This bolt locks a cabinet handle by entering the eye of its hook; 100,000 a year. From the plug's axis toward the hook, and in depth behind the flange: the channel is 18.6 mm wide, with its roof at 19.5 deep and a steel cover at 25.8. Beyond 9.2 mm the roof is open over a width of 13.4. The plug's tail reaches 22.6 deep; its clip, 16 mm across, lies above that. A 3 mm peg, 4 mm off the axis and ending 25.1 deep, swings from the side to dead ahead and must drive the bolt both ways. The hook's near face is 16.6 mm away, and its eye is 7.8 wide, from 10.4 to 15.2 deep. Prying the handle lifts the nose with 112 N; pressing it down on the thrown nose pushes as hard to the rear.

The peg works in a cross slot 3.2 mm wide, so a quarter turn throws the bolt 4 mm and pulls it back without a spring. Unlocked, the nose ends at 15 mm, 1.6 short of the hook; thrown, it overlaps it by 2.4.

The plate is 18.2 mm wide and 2.8 thick, to pass under the plug's tail. From 8.6 mm on, clear of the clip, it steps up to 5.9 mm. The step runs under what is left of the roof at both sides, so a pull on the nose can't tip the bolt. A push to the rear goes straight into the cover.

The nose is 5.6 mm wide and 3.6 high, on a neck 2.4 mm thick. At its very tip, 112 N × 4 mm over 5.4 mm³ gives 83 MPa, plus 8 in direct pull, against 220 for zinc.

It is a zinc die casting whose parting steps up under the nose, so it needs no slide. It is passivated and greased.

CAD program (FreeCAD, mm):

```python
"""Bolt. A deadbolt: the plug's peg drives it both ways by a cross slot. Its front step runs under the channel's roof, so that a pull on the nose cannot tip it."""

from math import asin, cos, pi, radians, tan

import FreeCAD as App
import Part
from FreeCAD import Vector

DRAFT = 1
CORE_DRAFT = 1.5
SLEEVE_Z = -19.5
SLEEVE_R = 9.2
CLIP_T = 1
CLIP_EDGE = 1.8
CLIP_FLOAT = 0.3
PEG_D = 3
THROW = 4
PEG_PLAY = 0.1
CHANNEL_R, BOLT_PLAY, BOLT_Z = 9.3, 0.2, -25.6
BOLT_REAR, BOLT_STEP, BOLT_FRONT = -4.5, 8.6, 11.7
NOSE_W, NOSE_H, NOSE_RAKE, NOSE_Y, NOSE_Z = 5.6, 3.6, 0.8, 15, -14.6
CLIP_Z = SLEEVE_Z - CLIP_FLOAT - CLIP_T
TAIL_Z = CLIP_Z - CLIP_EDGE
NOSE_BACK, NOSE_FOOT, NOSE_THROAT = SLEEVE_R + 0.3, BOLT_FRONT + 0.2, BOLT_FRONT + 0.5
BOLT_TOP, BOLT_ROOF = TAIL_Z - BOLT_PLAY, SLEEVE_Z - BOLT_PLAY


def prism(points, run):
    return Part.Face(Part.makePolygon(points + points[:1])).extrude(run)


def outline(arcs, z, inset):
    """A closed wire at height z: arcs (x, y, radius, start, end), joined by lines."""
    curves = [
        Part.ArcOfCircle(Part.Circle(Vector(x, y, z), Vector(0, 0, 1), r - inset), start, end)
        for x, y, r, start, end in arcs
    ]
    edges = []
    for curve, following in zip(curves, curves[1:] + curves[:1]):
        edges.append(curve.toShape())
        a, b = curve.EndPoint, following.StartPoint
        if a.distanceToPoint(b) > 1e-5:
            edges.append(Part.LineSegment(a, b).toShape())
    return Part.Wire(edges)


def drafted(arcs, z, height, draft):
    """Extrudes the outline upwards from z; a positive draft narrows it."""
    inset = height * tan(radians(draft))
    return Part.makeLoft([outline(arcs, z, 0), outline(arcs, z + height, inset)], True, True)


def bolt_nose():
    rise = NOSE_Z - BOLT_Z
    spread = rise * tan(radians(DRAFT))
    foot, head = NOSE_W / 2 + spread, NOSE_W / 2 - spread
    sides = prism([
        Vector(-foot, -20, BOLT_Z), Vector(foot, -20, BOLT_Z),
        Vector(head, -20, BOLT_Z + 2 * rise), Vector(-head, -20, BOLT_Z + 2 * rise),
    ], Vector(0, 40, 0))
    profile = [
        (NOSE_BACK, BOLT_Z), (NOSE_FOOT, BOLT_Z), (NOSE_THROAT, NOSE_Z), (NOSE_Y, NOSE_Z),
        (NOSE_Y - NOSE_RAKE, NOSE_Z + NOSE_H), (NOSE_BACK + 0.4, NOSE_Z + NOSE_H),
    ]
    nose = prism([Vector(-NOSE_W, y, z) for y, z in profile], Vector(2 * NOSE_W, 0, 0))
    return nose.common(sides)


half = CHANNEL_R - BOLT_PLAY
oval_y = 0.3
corner_r = 2
front_x, front_y = half - corner_r, BOLT_FRONT - corner_r
rear_y = BOLT_REAR + corner_r
# the rear corners touch the oval's round end at this angle
turn = asin((oval_y - rear_y) / (half - corner_r))
rear_x = (half - corner_r) * cos(turn)
plan = [
    (front_x, front_y, corner_r, 0, pi / 2),
    (-front_x, front_y, corner_r, pi / 2, pi),
    (0, oval_y, half, pi, pi + turn),
    (-rear_x, rear_y, corner_r, pi + turn, 3 * pi / 2),
    (rear_x, rear_y, corner_r, 3 * pi / 2, 2 * pi - turn),
    (0, oval_y, half, 2 * pi - turn, 2 * pi),
]

# room for the plug's tail and its clip
step_foot = BOLT_STEP - (BOLT_ROOF - BOLT_TOP) * tan(radians(CORE_DRAFT))
tail_room = prism([
    Vector(-15, BOLT_STEP - 30, BOLT_TOP), Vector(-15, step_foot, BOLT_TOP),
    Vector(-15, BOLT_STEP, BOLT_ROOF), Vector(-15, BOLT_STEP - 30, BOLT_ROOF),
], Vector(30, 0, 0))

slot_r = PEG_D / 2 + PEG_PLAY
slot_run = THROW + 1
peg_slot = drafted([
    (-THROW / 2 + slot_run / 2, 0, slot_r, -pi / 2, pi / 2),
    (-THROW / 2 - slot_run / 2, 0, slot_r, pi / 2, 3 * pi / 2),
], BOLT_Z, BOLT_TOP - BOLT_Z, -DRAFT)

bolt = (
    drafted(plan, BOLT_Z, BOLT_ROOF - BOLT_Z, CORE_DRAFT)
    .cut(tail_room)
    .cut(peg_slot)
    .fuse(bolt_nose())
    .removeSplitter()
)

result = bolt
Part.show(result)
```
